Each jaw of a parallel gripper carries one finger on the side of its rack. Datum: x from the rack's outer end toward the other finger, y from the gripper's middle plane, z from the rack's front face.

- Rack: y = 7.2 to 14.7 mm, with M3 threads at x = 3 and 17, y = 11.85. Along y = 14.7 the rail's edge stands 0.5 mm above the face.
- The pinion and the other jaw's rack pass below the finger, the pinion 0.2 mm under z = 0. The end stop on that rack's end passes there too, from y = −6.65 outward, and stands 0.6 mm above z = 0.
- A bonded rubber pad, 1 mm thick, meets the other one at x = 15.5.
- Gripping face at least 45 mm long; nothing above z = 95.
- Loads: 120 N toward −x at z = 78; 98 N along y at z = 52.
- M3 cap screws, heads 5.5 mm wide, tightened by a straight 2.5 mm key with the pad on.
- Light, for indoor use; 1,600 a year.

Bending is largest at the root, and the finger moves fast, so it is 7075 milled from bar, deep in section and hollowed out. A wall 2 mm thick at the root stands in front of a spine 17.6 mm wide. The spine's pockets leave crossed ribs of 1.4 mm. From z = 27 the face steps forward to x = 14.5, which leaves room to bring in the inner screw beneath it.

The foot is 5 mm thick and runs inward as a triangle to x = 19.8, round the second screw. Rocking about the back edge, 120 N × 78 mm / 17 mm puts about 550 N on that screw. A key on x = 17 just passes the pad. A cove beside the spine clears the outer screw.

The foot's edge lies against the rail, which squares it. For y below 8 mm the underside is relieved by 1.2 mm, over the moving parts. The tip narrows to 5 mm for small objects, and its 0.5 mm lip guards the pad's end but stays below the rubber.

The model, in FreeCAD:

```python
"""Finger."""

from math import cos, radians, sin, tan

import FreeCAD as App
import Part
from FreeCAD import Vector

CLEAR = {2: 2.2, 2.5: 2.7, 3: 3.4, 4: 4.5}  # ISO 273 clearance holes
MODULE = 0.8
PINION_TEETH = 20
PINION_R = MODULE * PINION_TEETH / 2
RACK_H = 7.5
RACK_BACK = PINION_R - MODULE + RACK_H  # from the axis to the rail's seat
RACK_SCREW_Y = (PINION_R + 1.25 * MODULE + RACK_BACK) / 2  # middle of the metal behind the teeth
FINGER_L, FINGER_W, TIP_W, TAPER_FROM = 80, 2 * RACK_BACK, 5, 52
WALL_BACK, WALL_FRONT, FACE_X, FACE_FROM, STEP_R = 8, 10, 14.5, 27, 3
SPINE_W, COVE_R, SLOPE_FROM, TIP_BACK = 17.6, 4, 40, 11.6
NAIL_L, NAIL_R, TIP_R = 2, 0.6, 1
NAIL_H = 0.5  # half the pad's thickness, so that the rubber still takes a full grip at the tip
FOOT_T, FOOT_HOLES, FOOT_L, FOOT_R, FOOT_HEEL_R, FOOT_ANGLE, FOOT_BLEND = 5, (3, 17), 19.8, 3, 2.5, 25, 5  # a straight key passes the pad to the inner screw
RELIEF, RELIEF_FROM = 1.2, 8  # the root clears the other rack and the pinion
RIB_T, POCKET_W, POCKET_R, SIDE_POCKET_R, TIP_WALL, TIP_POCKET_TO = 1.4, 14.6, 2, 1.6, 1.3, 77
ROOT_BAY, ROOT_CROSS, ROOT_RIB_ANGLE = (2.5, 39), 21, 23.3
TIP_BAY_FROM, TIP_CROSS, TIP_RIB_ANGLE = 40.7, 51.8, 34.2
ROOT_FLOOR, TIP_FLOOR = WALL_BACK, WALL_FRONT
TAPER = (FINGER_W - TIP_W) / 2 / (FINGER_L - TAPER_FROM)


def rounded_face(corners):
    """A flat face from its corners: (point, radius), with radius 0 for a sharp one."""
    arcs = []
    for i, (point, radius) in enumerate(corners):
        if not radius:
            arcs.append((point, None, point))
            continue
        back = (corners[i - 1][0] - point).normalize()
        ahead = (corners[(i + 1) % len(corners)][0] - point).normalize()
        half = back.getAngle(ahead) / 2
        reach = radius / tan(half)
        middle = point + (back + ahead).normalize() * (radius / sin(half) - radius)
        arcs.append((point + back * reach, middle, point + ahead * reach))
    edges = []
    for i, (start, middle, end) in enumerate(arcs):
        if middle is not None:
            edges.append(Part.Arc(start, middle, end).toShape())
        edges.append(Part.LineSegment(end, arcs[(i + 1) % len(arcs)][0]).toShape())
    return Part.Face(Part.Wire(edges))


def finger_side():
    """The finger from its side, in x and z."""
    nail_z = FINGER_L - NAIL_L
    corners = [(0, 0, 0), (FOOT_L, 0, 0), (FOOT_L, FOOT_T, 0), (WALL_FRONT, FOOT_T, STEP_R), (WALL_FRONT, FACE_FROM, STEP_R), (FACE_X, FACE_FROM, 0), (FACE_X, nail_z, 0),
               (FACE_X + NAIL_H, nail_z, 0), (FACE_X + NAIL_H, FINGER_L, NAIL_R), (TIP_BACK, FINGER_L, NAIL_R), (0, SLOPE_FROM, 0)]
    return rounded_face([(Vector(x, -FINGER_W, z), r) for x, z, r in corners])


def finger_plan():
    """The finger from its back, in y and z."""
    corners = [(FINGER_W / 2, 0, 0), (FINGER_W / 2, TAPER_FROM, TIP_R), (TIP_W / 2, FINGER_L, TIP_R),
               (-TIP_W / 2, FINGER_L, TIP_R), (-FINGER_W / 2, TAPER_FROM, TIP_R), (-FINGER_W / 2, 0, 0)]
    return rounded_face([(Vector(-FOOT_L, y, z), r) for y, z, r in corners])


def foot_outline():
    """The triangular foot with the root of wall and spine, in x and y."""
    corner_y = FINGER_W / 2 - FOOT_R * (1 + tan(radians(FOOT_ANGLE / 2))) - 0.5
    toe_y = corner_y - (FOOT_L - WALL_FRONT) / tan(radians(FOOT_ANGLE))
    corners = [(0, FINGER_W / 2, FOOT_HEEL_R), (0, -FINGER_W / 2, 0), (WALL_FRONT, -FINGER_W / 2, 0),
               (WALL_FRONT, toe_y, FOOT_BLEND), (FOOT_L, corner_y, FOOT_R), (FOOT_L, FINGER_W / 2, FOOT_R)]
    return rounded_face([(Vector(x, y, 0), r) for x, y, r in corners])


def finger_pockets():
    """The pockets between two crosses of ribs: (outline in y and z, floor)."""
    shapes = []
    for cross, angle, start, end, floor in ((ROOT_CROSS, ROOT_RIB_ANGLE, *ROOT_BAY, ROOT_FLOOR), (TIP_CROSS, TIP_RIB_ANGLE, TIP_BAY_FROM, None, TIP_FLOOR)):
        slope, along, across = tan(radians(angle)), RIB_T / 2 / sin(radians(angle)), RIB_T / 2 / cos(radians(angle))
        for way, limit in ((-1, start), (1, end)):
            apex = cross + way * along
            if limit:
                half = [(abs(limit - apex) * slope, limit)]
            else:  # the last pocket follows the taper and runs out in the sloping back
                edge = lambda z: FINGER_W / 2 - TIP_WALL - TAPER * (z - TAPER_FROM)
                widest = apex + edge(apex) / (slope + TAPER)
                half = [(edge(widest), widest), (edge(TIP_POCKET_TO), TIP_POCKET_TO)]
            shapes.append(([(0, apex), *half, *[(-y, z) for y, z in reversed(half)]], POCKET_R, floor))
        reach = (POCKET_W / 2 - across) / slope
        for side in (-1, 1):
            shapes.append(([(side * across, cross), (side * POCKET_W / 2, cross - reach), (side * POCKET_W / 2, cross + reach)], SIDE_POCKET_R, floor))
    return [(rounded_face([(Vector(0, y, z), radius) for y, z in corners]), floor) for corners, radius, floor in shapes]


part = finger_side().extrude(Vector(0, 2 * FINGER_W, 0))
part = part.common(finger_plan().extrude(Vector(3 * FOOT_L, 0, 0)))

for side, start in ((1, FOOT_T), (-1, 0)):  # the coves beside the spine; one lets a key reach the outer screw
    near_y, far_y = side * SPINE_W / 2, side * (SPINE_W / 2 + FINGER_W)
    cove = rounded_face([(Vector(-WALL_BACK, near_y, start), 0), (Vector(WALL_BACK, near_y, start), COVE_R),
                         (Vector(WALL_BACK, far_y, start), 0), (Vector(-WALL_BACK, far_y, start), 0)])
    part = part.cut(cove.extrude(Vector(0, 0, FINGER_L)))

# the foot's outline
foot_h = FOOT_T + STEP_R
around = Part.makeBox(3 * FOOT_L, 4 * RACK_BACK, foot_h, Vector(-1.5 * FOOT_L, -FINGER_W, 0))
part = part.cut(around.cut(foot_outline().extrude(Vector(0, 0, foot_h))))

part = part.cut(Part.makeBox(3 * FOOT_L, FINGER_W, 2 * RELIEF, Vector(-1.5 * FOOT_L, RELIEF_FROM - FINGER_W, -RELIEF)))

for outline, floor in finger_pockets():
    part = part.cut(outline.extrude(Vector(floor, 0, 0)))

for x in FOOT_HOLES:
    part = part.cut(Part.makeCylinder(CLEAR[3] / 2, FOOT_T, Vector(x, RACK_SCREW_Y, 0)))

result = part.removeSplitter()
Part.show(result)
```
